Dust must stay out of the joint between a motor's connector housing and its flat rear cover, although the cover itself seats metal to metal. The motor is rated IP40, which bars only solids of 1 mm and more and promises nothing against dust, so this need goes beyond the rating. The seal lies in a rebate 1 mm deep, 79 mm square outside, on a ledge about 1.9 mm wide. It has to pass inboard of the screw bosses centred on a 74 mm square: at the upper right and lower left corners these are 7.5 mm round, and at the other two 7.5 mm wide slots that run 8 mm further along the vertical sides. The cover comes off for service. Yearly need: 3,000.

Soft foam suits a joint that screws pull down to metal, since it seals at low pressure and does not bow the cover. The sheet is 1.5 mm thick in a 1 mm rebate, so closing the cover squeezes it by a third.

The gasket is one closed frame, die cut from flat sheet, with no joint to leak. Its outline follows the rebate with 0.3 mm of play, which makes it 78.4 mm square, and it steps in round the four bosses so that no screw pierces it.

The band is 3 mm wide. About 1.6 mm of that rests on the ledge and does the sealing. The rest hangs free inside, and makes the frame easier to lift and lay than a narrower strip.

CAD program (build123d, mm):

```python
"""Cover gasket. A frame that lies in the rebate, inboard of the screws."""

from build123d import *

BODY = 85
EAR_SQUARE = 74
CAN_WALL = 4
CAN_BLEND = 2
PORT_BOSS_D = 9.5
CAN_SCREW_OFF = 8
REBATE = 1
COVER_GASKET_T, COVER_GASKET_W, GASKET_PLAY = 1.5, 3, 0.3


def square_of(side):
    return [(x * side / 2, y * side / 2) for x, y in ((1, 1), (-1, 1), (-1, -1), (1, -1))]


def can_room(z, wider=0):
    """The inside of the feedback housing, between four screw bosses, two of them double."""
    with BuildSketch(Plane.XY.offset(z)) as room:
        Rectangle(*[BODY - 2 * (CAN_WALL - wider)] * 2)
        with Locations(*square_of(EAR_SQUARE)[::2]):
            Circle(PORT_BOSS_D / 2 - wider, mode=Mode.SUBTRACT)
        with Locations(*square_of(EAR_SQUARE)[1::2]):
            SlotCenterToCenter(2 * CAN_SCREW_OFF, PORT_BOSS_D - 2 * wider, rotation=90, mode=Mode.SUBTRACT)
        fillet(room.vertices(), CAN_BLEND + max(wider, 0))
    return room.sketch


with BuildPart() as gasket:
    extrude(can_room(0, REBATE - GASKET_PLAY), COVER_GASKET_T)
    extrude(can_room(0, REBATE - GASKET_PLAY - COVER_GASKET_W), COVER_GASKET_T, mode=Mode.SUBTRACT)

result = gasket.part
```
